The carriage of a covered linear module ties a 65 kg load to four ball blocks and a toothed belt pulling 549 N. In mm across and along from its middle and up from the machine frame, it meets blocks 42 x 67 at (±50, ±42), tops 58.5 up, each with M5 threads 32 apart both ways; a belt 35 wide, back 67.8 up, and its two end clamps, M4 at ±22, along ±45 and ±65; a load plate, M8 at ±78, along ±50 and ±68, and 6 mm dowels midway; and a sensor flag, M5 at ±25 along one side, 69 up. It runs under a cover 138 wide (top 91, lips 75.5) and over base walls 59.5 high, and meets 20 mm bumpers at ±41, 68.5 up, with up to 25 J, then end stops, 80 to 87 and 70.5 to 78.5 up; 400 a year, in dry air.

The load sits outside the cover and the guides sit under it, so the section has to reach round the cover's lips. That shape is the same all along, which suits a 6063-T6 extrusion, cut to 152 mm to cover both blocks of a rail, then milled where it mates.

The ears start 72 mm from the middle, 3 mm outside the cover. At 12.5 mm wide they keep at least 2 mm of metal beside the M8 threads, and their tops at 97 mm hold the load plate 6 mm above the cover. Between them the deck drops to 71.5 mm, 4 mm below the lips.

A hump over the belt rises to 82 mm. It sinks the clamp screws' heads, and its end face overlaps the higher end stop by 2 mm. A 20 mm hole through it shows whether the belt's ends meet.

A lip 6 mm deep lies against the blocks of one rail and aligns the carriage. The opposite lip stands 0.5 mm clear, so the two rails don't fight over its position.

The model, in FreeCAD:

```python
"""Carriage."""

import math

import FreeCAD as App
import Part
from FreeCAD import Vector

PITCH = {3: 0.5, 4: 0.7, 5: 0.8, 6: 1.0, 8: 1.25}
TAP_DRILL = {3: 2.5, 4: 3.3, 5: 4.2, 6: 5.0, 8: 6.8}
CLEAR = {3: 3.4, 4: 4.5, 5: 5.5, 6: 6.6}
COUNTERBORE = {4: 8, 5: 9.5}
REAM_STOCK, REAM_RUN_OUT = 0.2, 1.5  # a reamed hole is drilled so much smaller, and deeper
TIP_R, CORNER_R, HOLLOW_R = 0.5, 1, 2  # of the extrusions
SEAT_Z = 30.5
SEAT_PLAY = 0.5
RAIL_X = 50
BLOCK_W = 42
BLOCK_TOP = 28
BLOCK_HOLES = 32
BLOCK_Y = 42  # from the carriage's middle
PLATE_W = 169
EDGE_X = PLATE_W / 2
CARRIAGE_L, EAR_W, EAR_TOP, EAR_Z, DECK_Z = 152, 12.5, 97, 61.5, 71.5
CARRIAGE_Z = SEAT_Z + BLOCK_TOP
LOAD_X, LOAD_Y, LOAD_DEPTH, LOAD_DOWEL = 78, (50, 68), 16, (6, 10)  # M8 and H7 holes for the load
HUMP_Z, HUMP_X, HUMP_FOOT_X, TUNNEL_W, TUNNEL_Z = 82, 46, 54, 53, 67.8  # the belt passes under the hump
SOLE_X, SOLE_BEVEL, EAR_BEVEL, EAR_CHAMFER = 74, 3, 1, 0.5
LIP_H = 6  # the datum rail's blocks lie against the lip at +x
LIP_X, LIP_Z = RAIL_X - BLOCK_W / 2, CARRIAGE_Z - LIP_H
BLOCK_SCREW_Z, CLAMP_SCREW_Z = 64.5, 74.5  # seats of the heads
CLAMP_Y = 55
CLAMP_HOLES = (44, 20)
SIGHT_HOLE = 20  # the belt's ends are seen to meet under it
FLAG_SCREW_Y, FLAG_SCREW_Z = 25, 69
FLAG_TAP = 9
DOWN = Vector(0, 0, -1)
RIGHT = Vector(1, 0, 0)
BOTH = (-1, 1)


def four(wide, long, u=0, v=0):
    """The corners of a rectangle about (u, v)."""
    return [(u + i * wide / 2, v + j * long / 2) for i in BOTH for j in BOTH]


def pair(u, v):
    return [(-u, v), (u, v)]


LOAD_HOLES = [p for y in LOAD_Y for p in four(2 * LOAD_X, 2 * y)]
BLOCKS = four(2 * RAIL_X, 2 * BLOCK_Y)
BLOCK_SCREWS = [p for x, y in BLOCKS for p in four(BLOCK_HOLES, BLOCK_HOLES, x, y)]
CLAMP_SCREWS = [p for s in BOTH for p in four(*CLAMP_HOLES, 0, s * CLAMP_Y)]


def opposite(corners):
    """The same corners at -x, still anticlockwise."""
    return [(-u, *rest) for u, *rest in reversed(corners)]


def mirrored(half):
    """A whole outline from the corners of its +x half."""
    return half + opposite(half)


def outline(corners):
    """A face in x and z through corners (u, v) or (u, v, radius), given anticlockwise."""
    points = [Vector(c[0], 0, c[1]) for c in corners]
    bends = []  # a sharp corner's point, or three points of a rounded corner's arc
    for i, corner in enumerate(corners):
        p = points[i]
        if len(corner) == 2:
            bends.append((p,))
            continue
        radius = corner[2]
        back = (points[i - 1] - p).normalize()
        ahead = (points[(i + 1) % len(points)] - p).normalize()
        half = back.getAngle(ahead) / 2
        reach = radius / math.tan(half)
        middle = (back + ahead).normalize() * (radius / math.sin(half) - radius)
        bends.append((p + back * reach, p + middle, p + ahead * reach))
    edges = []
    for last, bend in zip(bends[-1:] + bends[:-1], bends):
        edges.append(Part.LineSegment(last[-1], bend[0]).toShape())
        if len(bend) == 3:
            edges.append(Part.Arc(*bend).toShape())
    return Part.Face(Part.Wire(edges))


def drill(body, points, way, d, depth):
    return body.cut([Part.makeCylinder(d / 2, depth, Vector(*p), way) for p in points])


def tap(body, points, way, size, depth):
    """Blind threads, drilled three pitches deeper."""
    body = drill(body, points, way, TAP_DRILL[size], depth + 3 * PITCH[size])
    return drill(body, points, way, size, depth)


def ream(body, points, way, d, depth):
    """Blind dowel holes, with room under the reamer."""
    body = drill(body, points, way, round(d) - REAM_STOCK, depth + REAM_RUN_OUT)
    return drill(body, points, way, d, depth)


def counterbore(body, points, way, size, depth, sunk):
    body = drill(body, points, way, CLEAR[size], depth)
    return drill(body, points, way, COUNTERBORE[size], sunk)


def carriage_section(stock=0):
    """The extrusion in x and z; ear tops, hump, soles and lips carry the stock."""
    ear, top, sole, edge = EDGE_X - EAR_W, EAR_TOP + stock, CARRIAGE_Z - stock, EAR_CHAMFER + stock
    tunnel = mirrored([(-TUNNEL_W / 2, LIP_Z, TIP_R), (-TUNNEL_W / 2, TUNNEL_Z, CORNER_R)])
    upper = mirrored([(SOLE_X - stock, sole), (SOLE_X + SOLE_BEVEL, EAR_Z), (EDGE_X - EAR_BEVEL, EAR_Z), (EDGE_X, EAR_Z + EAR_BEVEL),
                      (EDGE_X, top - edge), (EDGE_X - edge, top), (ear + edge, top), (ear, top - edge),
                      (ear, DECK_Z, CORNER_R), (HUMP_FOOT_X, DECK_Z, HOLLOW_R), (HUMP_X - stock, HUMP_Z + stock)])
    datum, free = LIP_X + stock, SEAT_PLAY - LIP_X - stock
    return [*tunnel, (datum, LIP_Z), (datum, sole), *upper, (free, sole), (free, LIP_Z)]


section = outline(carriage_section()).translated(Vector(0, -CARRIAGE_L / 2, 0))
carriage = section.extrude(Vector(0, CARRIAGE_L, 0))
carriage = tap(carriage, [(x, y, EAR_TOP) for x, y in LOAD_HOLES], DOWN, 8, LOAD_DEPTH)
carriage = ream(carriage, [(s * LOAD_X, 0, EAR_TOP) for s in BOTH], DOWN, *LOAD_DOWEL)
carriage = counterbore(carriage, [(x, y, HUMP_Z) for x, y in BLOCK_SCREWS], DOWN, 5, HUMP_Z - CARRIAGE_Z, HUMP_Z - BLOCK_SCREW_Z)
carriage = counterbore(carriage, [(x, y, HUMP_Z) for x, y in CLAMP_SCREWS], DOWN, 4, HUMP_Z - TUNNEL_Z, HUMP_Z - CLAMP_SCREW_Z)
carriage = drill(carriage, [(0, 0, HUMP_Z)], DOWN, SIGHT_HOLE, HUMP_Z - TUNNEL_Z)
carriage = tap(carriage, [(-EDGE_X, y, z) for y, z in pair(FLAG_SCREW_Y, FLAG_SCREW_Z)], RIGHT, 5, FLAG_TAP)

result = carriage
Part.show(result)
```
